Two plug-in modules, each 126 × 41.4 mm in section, stop against this wall across a rack unit, and their fans blow 9 l/s each through it by way of openings no larger than 5 mm; a hand may push with 80 N. Taking the module-side face as y 0, the unit's middle as x 0 and the tray's underside as z 0, it stands between sides x ±219, floor z 1 and cover z 43, whose 1 mm lips hang inside the sides down to z 40, and where a contact strip 1 high when free must be squeezed on its top, and is held by M3 screws 7 behind the face, in the floor at x −200/−42/90/200 and in both sides at z 7/36. Socket tongues 45 × 9 pass at x −111/18, z 15, and upright guide tabs 1 thick pass 5 through it at x −175.5/−46.5/82.5, from z 36 to 42.4.

The wall must stop modules yet pass air. I punch it from 1 mm galvanised sheet and fold all four edges back, away from the modules. It stays unpainted, so the contact strip and the screws earth it.

Each bay gets 84 square holes of 5 mm at 6 mm pitch. That is 2,100 mm², 40% of the module's section, and 9 l/s passes at 4.3 m/s. Round holes of the same width would open a fifth less.

A window of 47 × 11 leaves 1 mm all round each tongue, so the wall never guides the connector. The guide tabs enter slits 1.4 wide, 0.2 clear on each side, which hold the guides upright. The slits run on through the upper bend, since the tabs reach to z 42.4.

The top flange lies at z 42.8, and the 0.2 mm under the cover squeezes the strip. Tapped collars in the floor and side flanges take the screws.

The model, in FreeCAD:

```python
"""Bulkhead."""

import math

import FreeCAD as App
import Part
from FreeCAD import Vector

W = 440
H = 44
T, R = 1, 1  # sheet and inner bend radius
SEAM = 0.2  # play of what goes inside the tray's sides and under the cover
INSIDE = W / 2 - T - SEAM  # outer faces of the flanges that go between the tray's sides
CORNER = 216.5  # floor and cover flanges end here, clear of the corner bends
FLANGE, FLANGE_SCREW = 12, 7  # inner flanges
END_Z = (3.5, 39.3)  # end flanges pass between the tray's bend and the cover's lip
SIDE_Z = (7, 36)  # two rows of holes in each side
COLLAR_H = 1.1
MODULE_W = 126
BULKHEAD_TOP = H - T - SEAM
BAY_PLAY, RIB_H = 0.3, 1.4
BAY_PITCH = T + MODULE_W + 2 * BAY_PLAY + RIB_H
GUIDE_X = [-176 + BAY_PITCH * i for i in range(3)]
BAY_X = [x + (BAY_PITCH + T) / 2 for x in GUIDE_X[:2]]  # midway between two guides
GUIDE_TAB_Z = 36
GUIDE_TAB_OUT = 5
TAB_PLAY = 0.2
BULKHEAD_SCREW_X = (-200, -42, 90, 200)
PLUG_Z, PLUG_WINDOW = 15, (47, 11)
AIR_HOLE, AIR_PITCH, AIR_COLUMNS = 5, 6, 20
AIR_X = [AIR_PITCH * (i - (AIR_COLUMNS - 1) / 2) for i in range(AIR_COLUMNS)]
AIR_Z = [PLUG_Z + AIR_PITCH * (j - 0.5) for j in range(5)]
AIR_HOLES = [(x, z) for z in AIR_Z for x in AIR_X if abs(x) > PLUG_WINDOW[0] / 2 or z - PLUG_Z > PLUG_WINDOW[1] / 2]


def channel(origin, legs, along, width, leg, length, t=T, r=R):
    """A folded U. Its web's outside starts at origin and runs along; width is taken over the legs."""
    w = width / 2
    c = r + t  # the bends' centres lie this far inside the outer faces
    across = along.cross(legs)

    def at(x, y):
        return origin + legs * x + across * y

    def line(a, b):
        return Part.LineSegment(at(*a), at(*b)).toShape()

    def bend(side, radius):
        y = side * (w - c)
        m = radius * math.sqrt(0.5)
        return Part.Arc(at(c, y + side * radius), at(c - m, y + side * m), at(c - radius, y)).toShape()

    profile = Part.Wire([
        line((leg, w), (c, w)),
        bend(1, c),
        line((0, w - c), (0, -w + c)),
        bend(-1, c),
        line((c, -w), (leg, -w)),
        line((leg, -w), (leg, -w + t)),
        line((leg, -w + t), (c, -w + t)),
        bend(-1, r),
        line((t, -w + c), (t, w - c)),
        bend(1, r),
        line((c, w - t), (leg, w - t)),
        line((leg, w - t), (leg, w)),
    ])
    return Part.Face(profile).extrude(along * length)


def upright(left, right, legs, top=H - T):
    """A wall on y = 0 with flanges on the floor and under the cover."""
    return channel(Vector(left, 0, (T + top) / 2), legs, Vector(1, 0, 0), top - T, FLANGE, right - left)


def ends(leg, legs):
    """The same wall's flanges on the tray's sides."""
    return channel(Vector(0, 0, END_Z[0]), legs, Vector(0, 0, 1), 2 * INSIDE, leg, END_Z[1] - END_Z[0])


def collars(body, places, inward, d=3):
    # Tapped collars, drawn inward from the sheet's outside; their rounded roots are left sharp
    depth = T + COLLAR_H
    outer = [Part.makeCylinder((d + T) / 2, depth, place, inward) for place in places]
    inner = [Part.makeCylinder(d / 2, depth, place, inward) for place in places]
    return body.multiFuse(outer).cut(inner)


# Stops the modules, holds the guides' tabs and lets the air through
legs = Vector(0, -1, 0)
bulkhead = upright(-CORNER, CORNER, legs, BULKHEAD_TOP).fuse(ends(FLANGE, legs)).removeSplitter()

windows = [
    Part.makeBox(PLUG_WINDOW[0], T, PLUG_WINDOW[1], Vector(x - PLUG_WINDOW[0] / 2, -T, PLUG_Z - PLUG_WINDOW[1] / 2))
    for x in BAY_X
]
air = [
    Part.makeBox(AIR_HOLE, T, AIR_HOLE, Vector(bay + x - AIR_HOLE / 2, -T, z - AIR_HOLE / 2))
    for bay in BAY_X
    for x, z in AIR_HOLES
]
slits = [  # slits, which run through the bend
    Part.makeBox(
        T + 2 * TAB_PLAY,
        GUIDE_TAB_OUT + T,
        H,
        Vector(x - TAB_PLAY, -(GUIDE_TAB_OUT + T), GUIDE_TAB_Z - TAB_PLAY),
    )
    for x in GUIDE_X
]
bulkhead = bulkhead.cut(windows + air + slits)

floor_threads = [Vector(x, -FLANGE_SCREW, T) for x in BULKHEAD_SCREW_X]
bulkhead = collars(bulkhead, floor_threads, Vector(0, 0, 1))
for s in (-1, 1):  # the right side mirrors the left
    side_threads = [Vector(s * INSIDE, -FLANGE_SCREW, z) for z in SIDE_Z]
    bulkhead = collars(bulkhead, side_threads, Vector(-s, 0, 0))

result = bulkhead.removeSplitter()
Part.show(result)
```
